Every fresh glue barrel must put its needle in the same place. This part supports the barrel's lower end.

Datum: barrel axis, at the edge of its neck.

- Barrel: neck edge 13 mm in diameter, widening to 25 mm above; 10 mm Luer tip below.
- The needle's hub, 10 mm in diameter, starts 9 mm below the neck's edge and must stay free.
- Holder plate: its face is 23 mm behind the axis, with M4 threads on the centreline 19 and 47 mm up.
- A clamp ring begins 61.5 mm up.
- The barrel goes in and out upward, needle fitted.
- Load: 49 N down the axis.
- Glue gets on it daily and is wiped off.
- 200 a year.

A cone centres the barrel by itself as it is pressed down. Its sides stand at 90°, opening to 15 mm, so the 13 mm neck settles 1 mm below the top. An 11.5 mm bore below passes the Luer tip and the needle's hub.

The shape is an angle: a shelf 8 mm thick under the neck, and a 7 mm upright against the holder plate. The shelf's underside is 7 mm below the neck's edge, so the hub stays 2 mm clear.

The barrel's wall comes within 3.5 mm of the upright, so the two M4 heads are sunk 4.2 mm, out of its way.

The upright is weakest beside the lower screw's sunk head, where stress is at most about 49 × 19.5 / 151 = 6.3 MPa. The inner corner has a 3.2 mm radius and the front corners 6 mm, which makes wiping easy.

Milled from one piece of 6061, so that cone and back face stay true to each other, then anodised.

The part in FreeCAD (millimetres):

```python
"""Syringe seat. The datum, the barrel's axis at the edge of its neck, lies at (235, 0, 439); +z is up and +x points away from the holder plate."""

import FreeCAD as App
import Part
from FreeCAD import Vector

CLEARANCE = {3: 3.4, 4: 4.5, 5: 5.5, 6: 6.6, 8: 9}
COUNTERBORE = {3: 6.5, 4: 7.5, 5: 9.5, 6: 11, 8: 14}
FACE_X = 188
FACE_T = 14
HOLDER_X = FACE_X + FACE_T
HOLDER_T = 10
SEAT_X, SEAT_T, SEAT_HALF, SEAT_Z, SEAT_H = HOLDER_X + HOLDER_T, 7, 13, 432, 8
SEAT_BOLTS = [(0, 458), (0, 486)]
RING_Z = 500.5
NEEDLE_X = 235
SEAT_BORE = 11.5
SEAT_CONE = 15


def along_y(points, y0, y1):
    """Extrudes a polygon of (x, z)."""
    corners = [Vector(x, y0, z) for x, z in points]
    face = Part.Face(Part.makePolygon(corners + corners[:1]))
    return face.extrude(Vector(0, y1 - y0, 0))


def drilled(shape, places, way, diameter, depth):
    for place in places:
        shape = shape.cut(Part.makeCylinder(diameter / 2, depth, place, way))
    return shape


def lead_in(shape, place, diameter, size):
    base = place - Vector(0, 0, 2 * size)
    return shape.cut(Part.makeCone(diameter / 2 - size, diameter / 2 + size, 2 * size, base))


def counterbored(shape, places, way, size, thickness, grip):
    shape = drilled(shape, places, way, CLEARANCE[size], thickness)
    return drilled(shape, places, way, COUNTERBORE[size], thickness - grip)


nose, high = NEEDLE_X + 11, SEAT_Z + SEAT_H
front = SEAT_X + SEAT_T
part = along_y([(SEAT_X, SEAT_Z), (nose, SEAT_Z), (nose, high), (front, high), (front, RING_Z), (SEAT_X, RING_Z)], -SEAT_HALF, SEAT_HALF)

inner = [e for e in part.Edges if e.CenterOfMass.distanceToPoint(Vector(front, 0, high)) < 0.01]
part = part.makeFillet(3.2, inner)

middle = SEAT_Z + SEAT_H / 2
corners = [e for e in part.Edges
           if any(e.CenterOfMass.distanceToPoint(Vector(nose, y, middle)) < 0.01 for y in (-SEAT_HALF, SEAT_HALF))]
part = part.makeFillet(6, corners)

needle = Vector(NEEDLE_X, 0, high)
part = drilled(part, [needle], Vector(0, 0, -1), SEAT_BORE, SEAT_H)
part = lead_in(part, needle, SEAT_BORE, (SEAT_CONE - SEAT_BORE) / 2)
part = counterbored(part, [Vector(front, y, z) for y, z in SEAT_BOLTS], Vector(-1, 0, 0), 4, SEAT_T, 2.8)

result = part
Part.show(result)
```
